Under the front left corner of a dining chair's seat stands this leg. It joins the front and side of the frame. Measure from its centreline, front face and the floor.

- The seat's corner rests on it at 410 mm.
- Apron, against the inner face 16 mm from the centreline: two 10 mm dowels entering 25 mm, 14 mm behind the front, at 341 and 375 mm up.
- Side rail, against the back face 34 mm behind the front: two 10 mm dowels entering 25 mm, on the centreline, at 358 and 392 mm up.
- Front stretcher, inner face: tenon 40.8 x 9.8 mm, 20 long, 17 mm behind the front and 238 mm up.
- Side stretcher, back face: tenon 25.8 x 9.8 mm, 20 long, on the centreline and 104 mm up.
- Load: 650 N down; the chair is also dragged.
- It should look worked by hand.
- 300 a year, and as many mirrored.

Four pieces meet this leg on two adjacent faces, and their joints settle its section more than the load does. I make it a straight cherry bar, 32 x 34 mm and 410 mm long, sawn from planed stock. Even across a dowel hole, 650 N gives less than 1 MPa.

The dowel holes are 26 mm deep, leaving 1 mm for glue. Holes from both faces would run into each other at one height, but at the given heights 7 mm of wood stays between them. Above the top hole there are 13 mm.

The stretcher mortises are 10 mm wide and 21 deep with round ends, as a router leaves them. They leave 11 mm of wood to the outer face and 13 mm to the front.

All edges are eased to 3 mm, which also keeps the foot from splintering when dragged. Two drawknife marks in the front face, 0.8 mm deep, and nicks along both front edges give the hand-worked look.

CAD program (CadQuery, mm):

```python
"""Left leg."""

import cadquery as cq

FRAME_H = 410  # top of the legs, apron and side rails
LEG_W, LEG_D = 32, 34  # width across the chair, depth from front to back
EDGE_R = 3  # eased edges
RAIL_T = 22
SIDE_RAIL_H = 70
FRONT_STRETCHER_H, FRONT_STRETCHER_Z = 55, 238
SIDE_STRETCHER_H, SIDE_STRETCHER_Z = 40, 104
TENON_T, TENON_L, SHOULDER = 10, 20, 7
GLUE_ROOM = 1
DOWEL_D = 10
DOWEL_IN_LEG = 25
DOWEL_PITCH = 34  # the apron's dowels lie half a pitch below the side rail's
MARK_R, MARK_RAMP, MARK_RUN, MARK_REACH = 8, 1.2, 90, 60
MARK_DEPTH, NICK_DEPTH = 0.8, 2.6  # in a face; across a corner
LEG_MARKS = {-1: [(48, 0), (215, 8)], 1: [(140, -6), (335, 5)]}
LEG_NICKS = {-1: [30, 125, 300], 1: [65, 170, 255, 330]}  # on each front edge
APRON_Y = EDGE_R + RAIL_T / 2
SIDE_RAIL_Z = FRAME_H - SIDE_RAIL_H / 2
APRON_DOWEL_DROP = (SIDE_RAIL_H + DOWEL_PITCH) / 2
LEG_BORE = DOWEL_IN_LEG + GLUE_ROOM
HANDS = LEFT, RIGHT = -1, 1


def on_face(at, normal, along=(0, 0, 1)):
    return cq.Plane(origin=at, xDir=along, normal=normal)


def dowel_holes(face):
    return cq.Workplane(face).rarray(DOWEL_PITCH, 1, 2, 1).circle(DOWEL_D / 2).extrude(-LEG_BORE)


def mortise(face, height, length):
    return cq.Workplane(face).slot2D(height - 2 * SHOULDER, TENON_T).extrude(-length - GLUE_ROOM)


def marks(face, rows, depth=MARK_DEPTH):
    return [
        cq.Location(face)
        * cq.Location((along, 0, MARK_R - depth))
        * cq.Location((0, 0, 0), (0, 0, 1), slant)
        * cq.Location((0, 0, 0), (0, 1, 0), -MARK_RAMP)
        for along, slant in rows
    ]


def leg_marks(hand):
    return marks(on_face((0, 0, 0), (0, -1, 0)), LEG_MARKS[hand])


def leg_nicks(hand):
    return [
        nick
        for k in HANDS
        for nick in marks(
            on_face((k * LEG_W / 2, 0, 0), (k, -1, 0)),
            [(z, 0) for z in LEG_NICKS[k * hand]],
            NICK_DEPTH,
        )
    ]


drawknife = (
    cq.Workplane("XZ")
    .center(MARK_RUN / 2, 0)
    .slot2D(MARK_RUN + 2 * MARK_R, 2 * MARK_R)
    .extrude(MARK_REACH, both=True)
)

hand = LEFT
inner_x = -hand * LEG_W / 2
inner, back = (-hand, 0, 0), (0, 1, 0)

leg = (
    cq.Workplane("XY")
    .box(LEG_W, LEG_D, FRAME_H, centered=(True, False, False))
    .edges()
    .fillet(EDGE_R)
)
for place in leg_marks(hand) + leg_nicks(hand):
    leg = leg.cut(cq.Workplane(obj=drawknife.val().moved(place)))

result = (
    leg
    .cut(mortise(on_face((inner_x, LEG_D / 2, FRONT_STRETCHER_Z), inner), FRONT_STRETCHER_H, TENON_L))
    .cut(mortise(on_face((0, LEG_D, SIDE_STRETCHER_Z), back), SIDE_STRETCHER_H, TENON_L))
    .cut(dowel_holes(on_face((inner_x, APRON_Y, FRAME_H - APRON_DOWEL_DROP), inner)))
    .cut(dowel_holes(on_face((0, LEG_D, SIDE_RAIL_Z), back)))
)
```
